A 120 V supply of up to 1.5 kVA is drawn from the middle turn of a transformer's centre secondary coil, and needs a conductor from there to its own terminal tab. Taken from the limb's axis and the coil's top, the aluminium turn is 7 mm high and lies 10 to 17 mm down, 65 mm forward, in a cooling duct 10 mm deep, while the aluminium tab's flat top is 87.5 mm up, 127 to 139 mm forward and 64 to 88 mm to the right. A coil block reaches 6 mm to the right of the axis, a primary lead 22 to 28 mm to the right rises 93.5 mm forward and then runs forward at the tab's height, and a steel clamp flange lies 105 mm up; 400 are needed a year.

The load draws 1,500 / 120 = 12.5 A, which is only 0.4 A/mm² in a section of 10 × 3 mm, so current doesn't limit this lead. Aluminium 1350 welds directly to the turn and the tab.

The foot goes 17 mm down, over the whole height of the turn. Its 3 mm leave 7 mm of the duct for air. Centred 13 mm to the right, it clears the block by 2 mm.

From there the lead rises straight to the tab's height and bends forward at 4 mm inside radius. The way to the right then lies in the level part, 75 to 85 mm forward. That is just past the bend, and 8.5 mm behind the primary's lead, which would block a crossing further out. The clamp's flange is 14.5 mm above.

The last stretch runs forward on the tab's middle, 76 mm to the right, and has 12 mm of flat to be welded to. Laser cutting makes both sideways corners, so the blank needs one bend only.

The part in CadQuery (millimetres):

```python
"""Midpoint lead. From turn 50 of the centre coil to X4."""

import cadquery as cq

CORE_Z = 110
LIMB_W = 60
LIMB_PITCH = 144
WINDOW_H = 228
LOWER_YOKE_Z = CORE_Z + LIMB_W / 2
UPPER_YOKE_Z = LOWER_YOKE_Z + WINDOW_H + LIMB_W
WINDOW_Z = (LOWER_YOKE_Z + UPPER_YOKE_Z) / 2
COIL_H, COLLAR_H, DUCT = 216, 10, 10
BORE_D = 111
LAYERS = {  # from the limb outward: the duct under the layer, and its build
    "tube": (0, 2),
    "LV inner": (0, 7.5),  # two layers
    "LV outer": (DUCT, 7.5),  # two layers
    "barrier": (DUCT, 1),
    "HV inner": (0, 9.5),  # four layers
    "HV outer": (DUCT, 7),  # three layers; the last runs downward, and is tapped at every fifth turn from the 70th
}
LV_WIRE = (7, 3)
COIL_Z = WINDOW_Z - COIL_H / 2
COIL_TOP = COIL_Z + COIL_H
BAR_H = 35
BAR_T = 12
BAR_Y = 132
BAR_Z = 452
TAB_T = 5
X_TAB_X, TAB_PITCH = -20, LIMB_PITCH / 3
MID_TAB_X = X_TAB_X + 2 * TAB_PITCH
LEAD_W, LEAD_T, LEAD_X, LEAD_BEND, LEAD_CORNER = 10, 3, 13, 4, 2
LEAD_LAP = COLLAR_H + LV_WIRE[0]  # down into the duct, onto a layer's last turn
MID_RUN_Y = 80
TAB_FACE = BAR_Y + BAR_T + TAB_T
TAB_TOP = BAR_Z + BAR_H / 2 + 2 * TAB_T
LEAD_END = BAR_Y + BAR_T - TAB_T
LEAD_H = TAB_TOP - COIL_TOP


def face_y(name):
    """From the limb's axis to the outer face of a coil layer at front or back."""
    d = BORE_D
    for key, (duct, build) in LAYERS.items():
        d += 2 * (duct + build)
        if key == name:
            return d / 2


def near(x, y, z):
    return cq.selectors.NearestToPointSelector((x, y, z))


# Side view: from its foot up the face of the layer, then forward onto the tabs
back = -face_y("LV inner")
front = back - LEAD_T
top = LEAD_H + LEAD_T
side = (
    cq.Workplane("YZ")
    .polyline([
        (back, -LEAD_LAP), (back, top), (-LEAD_END, top),
        (-LEAD_END, LEAD_H), (front, LEAD_H), (front, -LEAD_LAP),
    ])
    .close()
    .extrude(LIMB_PITCH)
    .edges(near(LIMB_PITCH / 2, front, LEAD_H))
    .fillet(LEAD_BEND)
    .edges(near(LIMB_PITCH / 2, back, top))
    .fillet(LEAD_BEND + LEAD_T)
)

# View from above: forward, across to the tab, and forward again
w = LEAD_W / 2
above = (
    cq.Workplane("XY", origin=(0, 0, -2 * LEAD_H))
    .polyline([
        (LEAD_X - w, 0), (LEAD_X + w, 0),
        (LEAD_X + w, -MID_RUN_Y + w), (MID_TAB_X + w, -MID_RUN_Y + w),
        (MID_TAB_X + w, -TAB_FACE), (MID_TAB_X - w, -TAB_FACE),
        (MID_TAB_X - w, -MID_RUN_Y - w), (LEAD_X - w, -MID_RUN_Y - w),
    ])
    .close()
    .extrude(4 * LEAD_H)
    .edges(near(LEAD_X + w, -MID_RUN_Y + w, 0) + near(MID_TAB_X - w, -MID_RUN_Y - w, 0))
    .fillet(LEAD_CORNER)
    .edges(near(LEAD_X - w, -MID_RUN_Y - w, 0) + near(MID_TAB_X + w, -MID_RUN_Y + w, 0))
    .fillet(LEAD_CORNER + LEAD_W)
)

result = side.intersect(above)
```
